In a manual vacuum valve, a metal bellows seals the moving stem. Its diaphragms are too thin to join straight to the solid parts at its ends, so a ring is needed between them. One design serves both ends.

- Bellows: 316L diaphragms 0.12 mm thick, Ø47 outside and Ø27 inside.
- Solid parts: a 304 poppet at one end, a 304 bonnet at the other. Each offers a flat Ø47 face with a Ø33.9 register 1 mm high.
- Both joints are permanent, with a helium leak of 1e-9 mbar·l/s at most.
- The ring must pass a Ø50 opening with the bellows. It may take up 3 mm of length, since the bellows needs the rest.
- Air at 1 bar fills the inside; vacuum surrounds the outside. Over a Ø47 seam this pressure gives a thrust of 174 N.
- The bellows makes 10,000 cycles and is baked at 200 °C.
- 4,000 rings a year.

Welding 0.12 mm foil to a thick part is a heat problem: the solid side draws the heat away, and the foil burns before the joint fuses. The ring therefore offers a thin lip to each neighbour.

Both lips are 0.8 mm thick and Ø47, flush with the bellows and the solid parts, so each seam is an outside edge that a laser can follow. A groove 1 mm wide and 1 mm deep parts them. It slows the heat on its way into the ring and keeps the second weld away from the first. It opens outward to the vacuum, so it traps no gas.

Air pressure loads the seams lightly: 174 N round π x 47 = 148 mm is 1.2 N/mm.

The Ø34 bore fits the Ø33.9 register and centres the bellows. Both its ends have a 0.3 mm lead-in and the ring is symmetrical, so it fits either way up at either end. It takes 2.6 mm of length.

It is turned from 304L bar, whose low carbon protects the welds from corrosion.

CAD program (OpenSCAD, mm):

```openscad
// Bellows adapter.

$fn = 192;

EDGE = 0.3;  // broken edges and lead-ins
POPPET_D = 47;
// the two weld lips of a bellows adapter
LIP = 0.8;
LIP_GAP = 1;
LIP_ROOT_D = 45;
ADAPTER_T = 2 * LIP + LIP_GAP;
REGISTER_D = 34;

module adapter() {
    rotate_extrude()
        polygon([
            [REGISTER_D / 2 + EDGE, 0],
            [POPPET_D / 2, 0],
            [POPPET_D / 2, LIP],
            [LIP_ROOT_D / 2, LIP],
            [LIP_ROOT_D / 2, LIP + LIP_GAP],
            [POPPET_D / 2, LIP + LIP_GAP],
            [POPPET_D / 2, ADAPTER_T],
            [REGISTER_D / 2 + EDGE, ADAPTER_T],
            [REGISTER_D / 2, ADAPTER_T - EDGE],
            [REGISTER_D / 2, EDGE]
        ]);
}

adapter();
```
